A servo motor's encoder counts turns with a small magnet and a pulse coil, and needs a cover that keeps stray magnetic fields away from them. The cover is bonded over an aluminium cup, 45.6 mm across at its root and 45.2 mm at its closed end, which lies 19.5 mm from the root and has an edge radius of 5 mm. The magnet lies on the cup's axis, 5.5 to 7 mm from the root. On one side a cable boss, 21.3 mm wide at the root, stands out to 25.4 mm from the axis and ends 16.7 mm from the root. Round the cup there is 2.5 mm of room. The motor is washed down, and 20,000 are needed a year.

The shield has to carry magnetic flux round the encoder, so it is mild steel, and a closed cup leaves the fewest gaps. I draw it from 1 mm DC01. The blank is about 70 mm across for a cup of 47 mm mean diameter, a ratio of 1.5, so one stroke does it.

The outside is 48 mm and the inside 46 mm, which leaves 0.2 to 0.4 mm all round for the adhesive. The inner corner has the cup's own 5 mm radius, so the cap seats on the closed end. It is 17 mm long and stops 3.5 mm short of the cup's root.

A slot 21.8 mm wide and 13.7 mm high, open at the rim, passes the boss and ends 0.5 mm beyond it. There is also an 8 mm hole in the top. Only the slot breaks the rim, and at the magnet's height it opens 15% of the wall. Two windows at right angles to it, about 30 mm wide and 7 mm high, would lie right beside the magnet and with the slot open three fifths of the wall there, and they would clear nothing. Black paint protects the steel from washing water.

The model, in build123d:

```python
"""Shield cap. Its open rim is on z = 0, 3.5 mm from the cup's root; the closed end is toward +Z, and the slot for the boss on +Y."""

from build123d import *

BRACKET_L, FRAME_L, HOUSING_L, PLATE_T, CUP_L = 9, 28, 29, 7.5, 19.5
FRAME_AT = BRACKET_L
HOUSING_AT = FRAME_AT + FRAME_L
COVER_AT = HOUSING_AT + HOUSING_L
CUP_CORNER = 5
SHIELD_D, SHIELD_T, SHIELD_L = 48, 1, 17
SHIELD_AT = COVER_AT + PLATE_T + CUP_L + SHIELD_T - SHIELD_L
SHIELD_HOLE = 8
OUTLET_W = 20
SIGNAL = dict(pad=(0, 25.4, 83.4), length=13.6, pitch=9.2, axis=10.4, back=-3.6, hole=0, sleeve=5.2)


def shape(corners, plane=Plane.XY):
    """A polygon; a third number rounds that corner."""
    with BuildSketch(plane) as sketch:
        Polygon(*[corner[:2] for corner in corners], align=None)
        for radius in {corner[2] for corner in corners if len(corner) == 3}:
            places = [Vector(*corner[:2]) for corner in corners if corner[2:] == (radius,)]
            fillet([vertex for vertex in sketch.vertices() if any((Vector(vertex) - place).length < 1e-4 for place in places)], radius)
    return sketch.sketch


def section(corners):
    """A half section through (radius, z) corners, to be revolved about Z."""
    return shape(corners, Plane.XZ)


PAD_END = SIGNAL["pad"][2] + SIGNAL["length"] / 2 - COVER_AT
SLOT_HALF, SLOT_L = OUTLET_W / 2 + 0.9, COVER_AT + PAD_END + 0.5 - SHIELD_AT
SHIELD_SLOT = [(-1, -SLOT_HALF), (SLOT_L, -SLOT_HALF, 0.5), (SLOT_L, SLOT_HALF, 0.5), (-1, SLOT_HALF)]


def shield_skin(inset):
    """The drawn cup's outside, or with inset its inside."""
    r, top = SHIELD_D / 2 - inset, SHIELD_L - inset
    return section([(0, 0), (r, 0), (r, top, CUP_CORNER + SHIELD_T - inset), (0, top)])


with BuildPart() as cap:
    revolve(shield_skin(0), Axis.Z)
    revolve(shield_skin(SHIELD_T), Axis.Z, mode=Mode.SUBTRACT)
    extrude(shape(SHIELD_SLOT, Plane.ZX), SHIELD_D, dir=(0, 1, 0), mode=Mode.SUBTRACT)
    Hole(SHIELD_HOLE / 2)

result = cap.part
```
